- Shoots into a flywheel's ring gear and cranks a small engine.
- Datum: nose of the tube that carries it; lengths run rearward.
- Tube: 21 mm across, with 24 round flutes of 2.5 mm diameter, 0.6 mm deep, over the first 10 mm.
- It is clamped between a 24 mm ring, whose rear face is at 4.4 mm, and a flat flange at 19.3 mm.
- Ring gear: module 1.5, 20 degrees, 8 mm wide, pitch line 17.25 mm from the axis, tips at 15.75 mm. It spans 1.8 to 9.8 mm at rest and 11 to 19 mm when thrown; end float can bring each figure down by 0.8 mm.
- At rest the teeth must clear it by 1 mm.
- Torque 10 N m, 20 at stall, always in one direction, the pinion turning clockwise as seen from the nose; tooth ends strike at each start.
- Damp air, -20 to 100 °C.
- 20,000 a year.

The pitch line fixes 23 teeth of module 1.5. They run from 11.1 to 19.3 mm, 1.3 mm clear at rest. In front of them the body shrinks to a 25 mm hub, which passes under the ring gear and lies below the 30.75 mm root circle, so a hob runs straight through.

Striking teeth need a hard skin and tough core: 16MnCr5, cold formed, turned, broached, hobbed, milled for the flank chamfers, case-hardened, zinc plated and baked.

Tooth entry is eased three ways: 0.3 mm of backlash, a 1 mm chamfer round the tips and a 0.5 mm chamfer on each trailing flank. The driving flank keeps its width.

Inside, 24 ridges fit the flutes over 5.2 mm. At stall they bear with 20,000 / (10.2 × 24 × 5.2 × 0.52) = 30 MPa. Behind them the bore is plain, 21.15 mm, and slips over the tube.

The model, in CadQuery:

```python
"""Pinion.

Its z axis runs rearward from the hub's front face, which lies 4.4 mm behind the tube's nose.
PINION_AT and TEETH_AT count from a point 26.4 mm in front of the nose.
"""

import math
import cadquery as cq

PINION_AT = 30.8
TEETH_AT = 37.5
CHAMFER = 0.4
FILLET = 0.5
PRESSURE_ANGLE = 20
PINION_M, PINION_TEETH, PINION_W, PINION_CHAMFER, HUB_D = 1.5, 23, 8.2, 1, 25
PINION_BACKLASH = 0.3  # lets it shoot into a ring gear of module 1.5, 20 degrees
PINION_D = PINION_M * (PINION_TEETH + 2)
LEAD_IN, LEAD_IN_R = 0.8, 16.6  # depth and inner end of a 45 degree cut; its bottom lies 1 degree off the trailing flank, which leaves a 0.5 mm chamfer there
TUBE_D, TUBE_PLAY = 21, 0.15  # ring, pinion and flange slip over it
FLUTES = 24
FLUTE_D = 2.5
FLUTE_DEPTH = 0.6
RIDGE_L = 5.2  # the pinion's ridges, which lie in the flutes
FLUTE_R, SLIP_BORE = (TUBE_D + FLUTE_D) / 2 - FLUTE_DEPTH, TUBE_D + TUBE_PLAY
HUB_END = TEETH_AT - PINION_AT
PINION_L = HUB_END + PINION_W


def polar(r, angle):
    """Point at radius r and an angle in degrees."""
    return r * math.cos(math.radians(angle)), r * math.sin(math.radians(angle))


def flank_angle(module, teeth, r, backlash):
    """Half the angle of a gap between involute teeth at radius r, in degrees."""
    pitch, alpha = module * teeth / 2, math.radians(PRESSURE_ANGLE)
    roll = math.acos(min(1, pitch * math.cos(alpha) / r))
    gap = module * math.pi / 2 + backlash
    return math.degrees(gap / (2 * pitch) + math.tan(roll) - roll - math.tan(alpha) + alpha)


def root_fillet(flank, radius):
    """Where the root fillet touches the flank, as a fraction of its length, and the fillet's centre."""
    root_x = flank.startPoint().x
    low, high = 0, 0.5
    for _ in range(40):
        at = (low + high) / 2
        point, tangent = flank.positionAt(at), flank.tangentAt(at)
        centre = point + cq.Vector(tangent.y, -tangent.x) * radius
        if centre.x < root_x + radius:
            low = at
        else:
            high = at
    return at, centre


def tooth_gaps(module, teeth, backlash, length):
    """All gaps of a spur gear, with a tooth on +x."""
    root, tip = module * (teeth / 2 - 1.25), module * (teeth / 2 + 1.1)
    radii = [root + (tip - root) * k / 6 for k in range(7)]
    flank = cq.Edge.makeSpline([cq.Vector(*polar(r, flank_angle(module, teeth, r, backlash))) for r in radii])
    radius = 0.3 * module
    start, centre = root_fillet(flank, radius)
    points = [flank.positionAt(start + (1 - start) * k / 12) for k in range(13)]
    upper = [(p.x, p.y) for p in points]
    lower = [(x, -y) for x, y in upper]
    root_x = centre.x - radius
    middle = centre + (cq.Vector(-radius, 0) + points[0] - centre).normalized() * radius
    gap = (
        cq.Workplane("XY")
        .moveTo(root_x, -centre.y)
        .lineTo(root_x, centre.y)
        .threePointArc((middle.x, middle.y), upper[0])
        .spline(upper[1:], includeCurrent=True)
        .lineTo(*lower[-1])
        .spline(lower[-2::-1], includeCurrent=True)
        .threePointArc((middle.x, -middle.y), (root_x, -centre.y))
        .close()
        .extrude(length)
    )
    return (
        cq.Workplane("XY")
        .polarArray(0, 180 / teeth, 360, teeth)
        .eachpoint(lambda loc: gap.val().moved(loc), combine=False)
    )


def lead_in_line():
    """Inner and outer end of the bottom of a tooth's lead chamfer, in the first gap."""
    gap = 180 / PINION_TEETH
    return [
        cq.Vector(*polar(r, gap + flank_angle(PINION_M, PINION_TEETH, r, PINION_BACKLASH) - 1), HUB_END)
        for r in (LEAD_IN_R, PINION_D / 2 + 0.5)
    ]


def pinion_hole():
    """The outline of the fluted tube, with play all round."""
    ridges = (
        cq.Workplane("XY")
        .polarArray(FLUTE_R, 0, 360, FLUTES)
        .circle((FLUTE_D - TUBE_PLAY) / 2)
        .extrude(RIDGE_L)
    )
    return cq.Workplane("XY").circle(SLIP_BORE / 2).extrude(RIDGE_L).cut(ridges)


c = CHAMFER
inner, outer = lead_in_line()
lead_in = (
    cq.Workplane(cq.Plane(origin=inner, xDir=(0, 0, 1), normal=outer - inner))
    .polyline([(LEAD_IN, 0), (0, LEAD_IN), (0, -LEAD_IN)])
    .close()
    .extrude((outer - inner).Length)
)
lead_ins = (
    cq.Workplane("XY")
    .polarArray(0, 0, 360, PINION_TEETH)
    .eachpoint(lambda loc: lead_in.val().moved(loc), combine=False)
)

pinion = (
    cq.Workplane("XZ")
    .moveTo(0, 0)
    .lineTo(HUB_D / 2 - c, 0)
    .lineTo(HUB_D / 2, c)
    .lineTo(HUB_D / 2, HUB_END - FILLET)
    .tangentArcPoint((FILLET, FILLET))
    .lineTo(PINION_D / 2 - PINION_CHAMFER, HUB_END)
    .lineTo(PINION_D / 2, HUB_END + PINION_CHAMFER)
    .lineTo(PINION_D / 2, PINION_L - c)
    .lineTo(PINION_D / 2 - c, PINION_L)
    .lineTo(SLIP_BORE / 2 + c, PINION_L)
    .lineTo(SLIP_BORE / 2, PINION_L - c)
    .lineTo(SLIP_BORE / 2, RIDGE_L)
    .lineTo(0, RIDGE_L)
    .close()
    .revolve(360, (0, 0, 0), (0, 1, 0))
    .cut(pinion_hole())
    .cut(tooth_gaps(PINION_M, PINION_TEETH, PINION_BACKLASH, PINION_L))
    .cut(lead_ins)
)

result = pinion
```
